A ride simulator turns on a base that may only lie on the venue's floor, over a 6 mm rubber mat. Design the base's plate, 30 a year, for two people to carry. Measured from the turning axis, it holds a spindle by six M8 screws on an 82 mm circle and a gear wheel by six on 150 mm, both starting at 0 degrees. A flat steel track, 3 mm thick and 1,200 to 1,360 mm across, is welded on it under four rollers of up to 3 kN each. At 90 degrees a steel cord duct, 25 wide and 10 high, runs from 22 to 741 mm out, its top level with the plate's. A bush 43.4 mm across hangs into the middle. A cord clamp needs two M4 threads 739 mm out, 21 either side of the duct's centre. Someone of 1,200 N may step on the machine 600 mm out without tipping it. Stay within 1.7 m.

The floor carries the rollers' load through the rubber, so the plate only has to spread it and hold things in place: 5 mm of S235 is enough. At 1,500 mm across it reaches 70 mm beyond the track and 150 beyond the rider's foot.

Nothing but the duct crosses the zone between 180 and 560 mm radius. Six windows there, with 25 mm corners, save about 29 kg and leave some 40 kg. The spoke that takes the duct is 100 mm wide, the other five 60 mm.

The welded track and duct add 8 kg, which makes 48 kg for two people, and 25 kg each is the usual limit. With all six spokes 100 mm wide it would be 51 kg. The rubber mat, some 9 kg more, would also take it over if it were glued on, so it lies loose and is carried apart. The duct stands 5 mm below the plate and drops into the mat's slot, which keeps the two in line.

The duct gets a 25.2 mm slot along one spoke, with 37 mm of plate on each side. The slot has to run out through the rim, which opens the ring; welding the duct in along both edges closes it again. The beads go underneath and start 50 mm out from the axis, because nearer in the heads of two spindle screws lie 1 mm from the duct. A 44 mm hole passes the bush. The laser cuts the whole outline and the 9 mm screw holes, so only the two M4 threads remain to be tapped.

CAD program (CadQuery, mm):

```python
"""Floor plate."""

import cadquery as cq

BOTH = (-1, 1)
CLEAR = {3: 3.4, 4: 4.5, 5: 5.5, 6: 6.6, 8: 9, 10: 11}

PLATE_D, PLATE_T = 1500, 5
WINDOW_R, SPOKE_W, SPOKES = (180, 560), 60, 6  # lightening windows under the turntable
DUCT_SPOKE_W = 100  # the spoke that the duct's slot runs along
DUCT_TUBE = (25, 10, 1.5)
DUCT_Y = (22, 741)
DUCT_SLOT = DUCT_TUBE[0] + 0.2
MAINS_HOLE = 44
CLAMP_SCREWS = [(s * 21, -2) for s in BOTH]
GEAR_SCREWS, SPINDLE_SCREWS, BASE_TAP = (150, 6), (82, 6), 8  # bolt circle, count


def windows():
    middle = sum(WINDOW_R) / 2
    length = WINDOW_R[1] - WINDOW_R[0] + 40
    return (
        cq.Workplane("XY")
        .transformed(rotate=(0, 0, 90))  # local x runs along the duct's spoke
        .circle(WINDOW_R[1])
        .circle(WINDOW_R[0])
        .extrude(PLATE_T)
        .polarArray(middle, 0, 360, SPOKES)
        .rect(length, SPOKE_W)
        .cutBlind(PLATE_T)
        .moveTo(middle, 0)
        .rect(length, DUCT_SPOKE_W)
        .cutBlind(PLATE_T)
        .edges("|Z")
        .fillet(25)
    )


def moved(centre, points):
    return [(centre[0] + x, centre[1] + y) for x, y in points]


CLAMP_HOLES = moved((0, DUCT_Y[1]), CLAMP_SCREWS)

plate = (
    cq.Workplane("XY")
    .circle(PLATE_D / 2)
    .circle(MAINS_HOLE / 2)
    .extrude(PLATE_T)
    .cut(windows())
    .moveTo(0, PLATE_D / 2)
    .rect(DUCT_SLOT, PLATE_D)
    .cutBlind(PLATE_T)
)
for d, count in (GEAR_SCREWS, SPINDLE_SCREWS):
    plate = plate.polarArray(d / 2, 0, 360, count).circle(CLEAR[BASE_TAP] / 2).cutBlind(PLATE_T)
plate = plate.pushPoints(CLAMP_HOLES).circle(4 / 2).cutBlind(PLATE_T)

result = plate
```
